Please design a 3.6 kg floor robot's belly, 100,000 a year: 10 mm up, sliding over 15 mm sills. Datum: floor under the axle, nose at −y, mm.
- Outline: radius 163.5 behind the axle, rounded nose at y −188; side wall ends at z 22.
- Chassis underside z 26.5; screw holes (±85, −149), (122, −84), (−136, −82.5), (±106, 23.5). The bumper's 10.1 slots slide round the front two.
- Battery, 420 g: x ±66.5, y −66 to 9, bottom z 12.6.
- Two 4 mm pivots, y −68, z 19, x −78 and 73, need holding up.

Clear these:
- wheels: |x| 113–138, y −58.5 to 34.5; their gear cases: |x| 138–154.5, y −71 to 23
- 140 circles at (±64, 88), and everything between and behind
- roller guard: x −79.5 to 113, y −138.5 to −79; fingers behind it at x −45, 78
- caster 35, (0, −160.5), its housing down to z 7 and its wheel to the floor
- sensor 15, (28, −153)
- brush shaft 17.5, (−99, −132)
- 28 × 9 sensors: (±53.5, −166) at ±7°, (±137, −106.5) at ±66°, (±141, 56.5) at ±111°

Sills decide the edge. The flat belly lies at 10 mm, and its border rises at about 22° to meet the side wall, so a 15 mm sill taken more than about 10° aslant meets a slope first, which lifts the nose, but the belly by 5 mm at most. The caster's housing hangs 3 mm below the belly and still strikes the sill. Whether the robot then gets across needs a test.

Square on, the sill meets the caster first. At 15 mm a plain round housing is nearly upright and reaches y −178, 5 mm ahead of the slope, so the nose isn't lifted and the need is missed. A new edge alone can't cure this, as the caster's wheel hangs 10 mm below the belly. So the caster's designer is asked for a sloping front on the housing, ahead of its trailing wheel: from z 17 at the rim down to z 4 at 8 mm ahead of the swivel's axis, which is about 54°. It lifts the nose by 15 − 4 = 11 mm, and the wheel, 20 mm across, rolls up the last 4 mm. The cover suits it, as its edge ahead of the caster lies at z 17.5 and passes over the sill. Until the caster has this front, the need stays missed.

At a friction of 0.25 such a slope takes a push of about 2.5 times the load on the caster. Tyres with a friction of 0.6 give that only while the caster carries less than about a fifth of the robot's weight. This needs a test before the mould is cut.

The cover is a 2.4 mm ABS shell, injection moulded in one piece, in a mould of two halves. All openings draw along the same axis, so it needs no slides.

Six hollow cups reach up to the chassis and sink the screw heads well above the floor, where they can't scratch it. The two front cups are also the round posts on which the bumper slides.

Two short ribs end 0.1 mm under the pivots and hold them up. The battery rests on the plain inner face, with 0.2 mm to spare.

The openings for the 28 × 9 mm sensors and the guard leave about 1.1 mm of gap. At (±141, 56.5) the opening's rear corner on the mop's side comes close to the 140 mm circle: with the other openings' 2 mm radius only 0.15 to 0.35 mm of ABS would be left between them, which won't fill. The corners of these two openings therefore have a radius of 3.5 mm. This leaves about 0.8 mm of ABS, and 0.4 mm of gap at the sensor's own corners, which are rounded to 1 mm. Pockets 19 mm wide at the guard's rear edge let fingers in. A shallow dish surrounds the brush shaft's hole.

CAD program (build123d, mm):

```python
"""Bottom cover."""

import math
from build123d import *

def both(*points):
    """The points and their mirror images across x = 0."""
    return [(s * p[0], *p[1:]) for p in points for s in SIDES]


WALL = 2.4
RIB = 1.6
DRAFT, RIB_DRAFT = 1.0, 0.6
CLEAR = 3.3
SIDES = (1, -1)
BODY_R, FLANK, FLANK_ARC, CORNER_ARC = 163.5, 39.0, (290.0, 12.0), (103.0, 64.0)  # plan: radius and sweep of each arc
BELLY = 10.0
SKIRT = 22.0
FLOOR = 26.5
TAIL_Y = 93.0
BELLY_SCREWS = [*both((85, -149)), (122, -84), (-136, -82.5), *both((106, 23.5))]
CLIFFS = [(s * x, y, s * a) for x, y, a in ((53.5, -166, 7), (137, -106.5, 66), (141, 56.5, 111)) for s in SIDES]
CLIFF = (28.0, 9.0)
CARPET, CARPET_D = (28.0, -153.0), 15.0
CASTER = (0.0, -160.5)
CASTER_D = 35.0
BRUSH = (-99.0, -132.0)
GUARD = (-79.5, 113.0, -138.5, -79.0)
LATCH_X = (-45.0, 78.0)
FLOAT_AXIS = (-68.0, 19.0)
FLOAT_ARMS = (-74.0, 69.0)
MOP_X = 64.0
MOP_Y = 88.0
PAD_R = 64.0
MOPS = both((MOP_X, MOP_Y))
CUT = Mode.SUBTRACT


def slope(degrees):
    return math.tan(math.radians(degrees))


def polar(centre, radius, degrees):
    return centre[0] + radius * math.cos(math.radians(degrees)), centre[1] + radius * math.sin(math.radians(degrees))


def bearing_of(a, b):
    return math.degrees(math.atan2(b[1] - a[1], b[0] - a[0]))


def chain(runs):
    """A closed wire through corners (p,) and arcs (start, middle, end), with straights between them."""
    edges = []
    for run, following in zip(runs, runs[1:] + runs[:1]):
        if len(run) == 3:
            edges.append(Edge.make_three_point_arc(*run))
        if (Vector(run[-1]) - Vector(following[0])).length > 1e-5:
            edges.append(Edge.make_line(run[-1], following[0]))
    return Wire(edges)


def outline(*corners):
    """A sketch through corners (x, y) or (x, y, radius). Like every sketch here it is a function of its inset."""
    if sum(a[0] * b[1] - b[0] * a[1] for a, b in zip(corners, corners[1:] + corners[:1])) < 0:
        corners = corners[::-1]

    def wire(inset=0.0):
        runs = []
        for k, corner in enumerate(corners):
            here = Vector(corner[:2])
            u, v = (here - Vector(corners[k - 1][:2])).normalized(), (Vector(corners[(k + 1) % len(corners)][:2]) - here).normalized()
            turn, inward = math.atan2(u.cross(v).Z, u.dot(v)), Vector(-u.Y - v.Y, u.X + v.X).normalized()
            here += inward * (inset / math.cos(turn / 2))
            if len(corner) < 3 or not corner[2]:
                runs.append((here,))
                continue
            way = math.copysign(1, turn)
            radius = max(corner[2] - way * inset, 0.2)
            reach = radius * math.tan(abs(turn) / 2)
            runs.append((here - u * reach, here + inward * (way * radius * (1 / math.cos(turn / 2) - 1)), here + v * reach))
        return chain(runs)

    return wire


def rectangle(x0, x1, y0, y1, r=0):
    return outline((x0, y0, r), (x1, y0, r), (x1, y1, r), (x0, y1, r))


def pad(centre, length, width, r=0, angle=0):
    """A rectangle about its centre, its length turned by angle."""
    return outline(*[(*polar(polar(centre, a * length / 2, angle), b * width / 2, angle + 90), r) for a, b in ((-1, -1), (1, -1), (1, 1), (-1, 1))])


def disc(centre, d):
    return lambda inset=0.0: Wire([Edge.make_circle(d / 2 - inset, Plane((*centre, 0)))])


def lofted(sketch, *levels, on=Plane.XY):
    """The sketch carried through levels (height, inset)."""
    return Solid.make_loft([sketch(inset).moved(on.offset(z).location) for z, inset in levels], ruled=True)


def drafted(sketch, z0, z1, inset=0.0, draft=DRAFT, on=Plane.XY):
    """An extrusion that narrows from z0 to z1."""
    return lofted(sketch, (z0, inset), (z1, inset + abs(z1 - z0) * slope(draft)), on=on)


def turned(centre, *profile, on=Plane.XY):
    """A profile (radius, height) revolved about an upright axis."""
    face = Face(Wire.make_polygon([(r, 0, z) for r, z in profile]))
    return Solid.revolve(face, 360, Axis.Z).moved(on.location * Pos(*centre[:2]))


def post(centre, z0, z1, d, draft=DRAFT, on=Plane.XY):
    """A round boss, d across at its tip z1."""
    return turned(centre, (0, z0), (d / 2 + abs(z1 - z0) * slope(draft), z0), (d / 2, z1), (0, z1), on=on)


def pin(centre, z0, z1, d, on=Plane.XY):
    return Solid.make_cylinder(d / 2, abs(z1 - z0), on).moved(Pos(on.from_local_coords((*centre[:2], min(z0, z1))) - on.origin))


def block(x0, x1, y0, y1, z0, z1):
    return Solid.make_box(abs(x1 - x0), abs(y1 - y0), abs(z1 - z0), Plane((min(x0, x1), min(y0, y1), min(z0, z1))))


def rib(a, b, z0, z1, t=RIB, on=Plane.XY):
    """A straight rib from a to b, t thick at its root z0."""
    return drafted(pad(((a[0] + b[0]) / 2, (a[1] + b[1]) / 2), math.dist(a, b), t, 0, bearing_of(a, b)), z0, z1, 0, RIB_DRAFT, on)


def add_holes(places, z0, z1, d=CLEAR, on=Plane.XY):
    add([pin(p, z0, z1, d, on) for p in places], mode=CUT)


def flipped(shape):
    return shape.mirror(Plane.YZ)


def plan_arcs():
    """Centre, radius, first and last bearing of the arcs from the left flank round the nose's half."""
    arcs, centre, radius, start = [], (0, -FLANK), BODY_R, 0
    for r, sweep in (FLANK_ARC, CORNER_ARC):
        centre, radius = polar(centre, radius - r, start), r
        arcs.append((centre, r, start, start - sweep))
        start -= sweep
    r = polar(centre, radius, start)[0] / math.cos(math.radians(start))
    return arcs + [(polar(centre, radius - r, start), r, start, -180 - start)]


def body_plan(inset=0.0):
    *side, nose = plan_arcs()
    other = [((-c[0], c[1]), r, -180 - b, -180 - a) for c, r, a, b in side[::-1]]
    return chain([tuple(polar(c, r - inset, b + f * (a - b)) for f in (0, 0.5, 1)) for c, r, a, b in [((0, 0), BODY_R, 180, 0), *side, nose, *other][::-1]])


WHEEL_GAP = outline((113, -58.5, 3), (138, -58.5, 2), (138, -71, 3), (154.5, -71, 4), (154.5, 23, 4), (142, 34.5, 4), (113, 34.5, 4))

rim = lambda lift, inset: lofted(body_plan, (BELLY + lift, 27 + inset * 0.3), (SKIRT - 3 + lift * 0.75, 5.2 + inset * 0.8), (SKIRT - 1.3 + lift * 0.4, 3.05 + inset), (SKIRT - 0.1 + lift * 0.1, 3 + inset))
mops = [drafted(disc(p, 2 * PAD_R + 12), 5, 30, 0, RIB_DRAFT) for p in MOPS]
guards = [drafted(disc(p, 2 * PAD_R + 16), 5, 30, 0, 1.2) for p in MOPS]
with BuildPart() as cover:
    add(rim(0, 0))
    cups = [post(p, BELLY, FLOOR, 9.6, RIB_DRAFT) for p in BELLY_SCREWS]
    add(rim(WALL, WALL).cut(*guards), mode=CUT)
    add([cup & rim(0.8, 0.8).fuse(block(-160, 160, -180, 60, SKIRT - 1, 30)) for cup in cups])
    add([rib((x, FLOAT_AXIS[0] - 4), (x, FLOAT_AXIS[0] + 4), BELLY + 1, FLOAT_AXIS[1] - 2.1, 2.4) for x in (FLOAT_ARMS[0] - 4, FLOAT_ARMS[1] + 4)])
    add([rib(p, polar(p, 7, bearing_of(p, mop)), BELLY + 1, SKIRT - 0.6, 6.6) for p, mop in zip(BELLY_SCREWS[4:], MOPS)])
    add([*mops, block(-170, 170, TAIL_Y - 5, 200, 0, 40), block(-MOP_X, MOP_X, MOP_Y - 24, 200, 0, 40)], mode=CUT)
    add([post(p, BELLY - 1, FLOOR - 2.2, 6.2, RIB_DRAFT) for p in BELLY_SCREWS], mode=CUT)
    add_holes(BELLY_SCREWS, 20, 30)
    gap = drafted(WHEEL_GAP, 5, 30, -0.3)
    add([gap, flipped(gap), drafted(rectangle(*GUARD, 4), 5, 30, -1.2)], mode=CUT)
    add([drafted(pad((x, GUARD[3] + 2), 19, 8, 2), 5, 30) for x in LATCH_X], mode=CUT)  # finger room at the guard's latches
    add([drafted(pad((x, y), CLIFF[0] + 2, CLIFF[1] + 2, 3.5 if y > 0 else 2, a), 5, 30, -0.2) for x, y, a in CLIFFS], mode=CUT)  # rounder beside the mops, to leave a wall that fills
    add([post(CASTER, 5, 30, CASTER_D + 1.5), post(CARPET, 5, 30, CARPET_D + 1), post(BRUSH, 5, 30, 19)], mode=CUT)
    add(turned(BRUSH, (0, BELLY - 1), (29, BELLY - 1), (25, BELLY + 0.8), (0, BELLY + 0.8)), mode=CUT)  # dish over the side brush

result = cover.part
```
